Under the top plate of a robot's outer arm a 15 mm cable bundle comes down through a swivel, makes a loop and rises again; this part holds the rising end and stops the swivel at ±146°. Take the swivel's axis and the plate's underside as datums: M3 threads open downward at radius 25.5 mm, at 135°, 180° and 225°, with spacers 3 mm long, and the swivel's tail is 24.4 mm in diameter with a lug 34° wide out to radius 15, between 2.7 and 8 mm down, pointing to 0° at rest. The bundle's end stands upright 58 mm out at 180°, tied 72 mm down, and may be tugged with 30 N. It must not chafe through years of flexing, and 800 are needed a year.

One strip of 2 mm S235 does both jobs: laser cut, bent twice, tumbled and zinc plated.

The upper flange lies against the spacers, level with the swivel's lug. Its opening round the swivel leaves a finger 34° wide at 180°. Lug and finger each take 17° to a side, so they meet after 180 − 34 = 146° either way. The finger ends square, 13 mm from the axis and clear of the tail. Its corners lie 13 / cos 17° = 13.6 mm out, so its flanks overlap the lug by 1.4 mm.

The web hangs down 48 to 50 mm from the axis, with the bundle on its outer face. Two slots of 3 × 8 mm, 14 mm apart, take the cable tie. The web narrows from 46 to 26 mm below the flange; there a 30 N tug gives 30 × 50 / 17.3 = 87 MPa. Its lower edge is turned 9 mm toward the axis, so that the loop meets a rounded bend and not a cut edge.

The model, in OpenSCAD:

```openscad
// Coil hanger. Holds the arm's end of the harness's loop under the user plate; its lip turns the cut edge away from the loop.
// The swivel's axis stands at x = -205, y = 0, and the plate's underside lies at z = 486.

$fn = 96;
eps = 0.01;

LINK_1 = 205;
LINK_2 = 245;
J2_X = -LINK_1;
J3_X = J2_X - LINK_2;
J2_RANGE = 146;
CLEAR_3 = 3.4;
ROOF = 486;
COVER_WALL = 3;
HUB_PCD = 51;
HUB_THROAT = 39;
TAIL_D = 24.4;
SWIVEL_LUG = (180 - J2_RANGE) / 2;  // half angle of the swivel's lug, and of the hanger's finger that stops it
FINGER_GAP = 0.5;
THIN_T = 2;  // the sheet of the harness's brackets
THIN_R = 2;
TIE_SLOT = [3, 8, 7];  // a pair of slots: width, length, half their distance
TIE_PAST = 13;  // the sheet round them
HANGER_X = -253;
HANGER_END = -218;
HANGER_HALF = 23;
HANGER_WAIST = [TIE_PAST, 464, 476];  // half width, its top, the shoulder
HANGER_TIE_Z = 414;
HANGER_LIP = 9;
HANGER_TOP = ROOF - COVER_WALL;

function polar(radius, angle, centre = [0, 0]) =
    centre + radius * [cos(angle), sin(angle)];

function bolt_circle(pcd, count, start = 0, centre = [0, 0]) =
    [for (k = [0 : count - 1]) polar(pcd / 2, start + 360 * k / count, centre)];

function arc(radius, from, to, centre, steps = 24) =
    [for (k = [0 : steps]) polar(radius, from + (to - from) * k / steps, centre)];

ELBOW_AXIS = [J2_X, 0];
HUB_BOLTS = bolt_circle(HUB_PCD, 4, 45, ELBOW_AXIS);
PLATE_EARTH = polar(HUB_PCD / 2, 180, ELBOW_AXIS);
HANGER_HOLES = [HUB_BOLTS[1], HUB_BOLTS[2], PLATE_EARTH];

low = HANGER_TIE_Z - TIE_PAST;

module wedge(radius, middle, half) {
    polygon([[0, 0], polar(radius, middle - half), polar(radius, middle + half)]);
}

// The two slots of a cable tie, for a bundle along y.
module tie_slots() {
    for (side = [-1, 1])
        translate([side * TIE_SLOT[2], 0])
            square([TIE_SLOT[0], TIE_SLOT[1]], center = true);
}

// The hanger's opening round the swivel, with the finger that stops it.
module hanger_throat() {
    translate(ELBOW_AXIS)
        offset(r = FINGER_GAP) offset(delta = -FINGER_GAP)
            offset(r = -FINGER_GAP) offset(delta = FINGER_GAP) {
                difference() {
                    circle(d = HUB_THROAT);
                    wedge(HUB_THROAT, 180, SWIVEL_LUG);
                }
                circle(TAIL_D / 2 + FINGER_GAP);
            }
}

// The section of the bent sheet: top flange, web and lip.
module bent_section() {
    outer = THIN_R + THIN_T;
    bend_x = HANGER_X + THIN_R;
    top_bend = [bend_x, HANGER_TOP - outer];
    lip_bend = [bend_x, low + outer];
    lip_end = HANGER_X + HANGER_LIP;
    polygon(concat(
        [[HANGER_END, HANGER_TOP]],
        arc(outer, 90, 180, top_bend),
        arc(outer, 180, 270, lip_bend),
        [[lip_end, low], [lip_end, low + THIN_T]],
        arc(THIN_R, 270, 180, lip_bend),
        arc(THIN_R, 180, 90, top_bend),
        [[HANGER_END, HANGER_TOP - THIN_T]]
    ));
}

// The hanger seen along x, narrow at the tie and wide at the plate.
module hanger_outline() {
    side = [
        [HANGER_WAIST[0], low - eps],
        [HANGER_WAIST[0], HANGER_WAIST[1]],
        [HANGER_HALF, HANGER_WAIST[2]],
        [HANGER_HALF, ROOF]
    ];
    polygon(concat(side, [for (k = [3 : -1 : 0]) [-side[k][0], side[k][1]]]));
}

module hanger() {
    difference() {
        intersection() {
            rotate([90, 0, 0])
                linear_extrude(2 * (HANGER_HALF + eps), center = true)
                    bent_section();
            translate([J3_X, 0, 0])
                rotate([90, 0, 90])
                    linear_extrude(-J3_X)
                        hanger_outline();
        }
        translate([HANGER_X - THIN_T / 2, 0, HANGER_TIE_Z])
            rotate([90, 0, 90])
                linear_extrude(2 * THIN_T, center = true)
                    tie_slots();
        linear_extrude(ROOF)
            hanger_throat();
        for (p = HANGER_HOLES)
            translate([p[0], p[1], HANGER_TOP - THIN_T - 1])
                cylinder(d = CLEAR_3, h = THIN_T + 2);
    }
}

hanger();
```
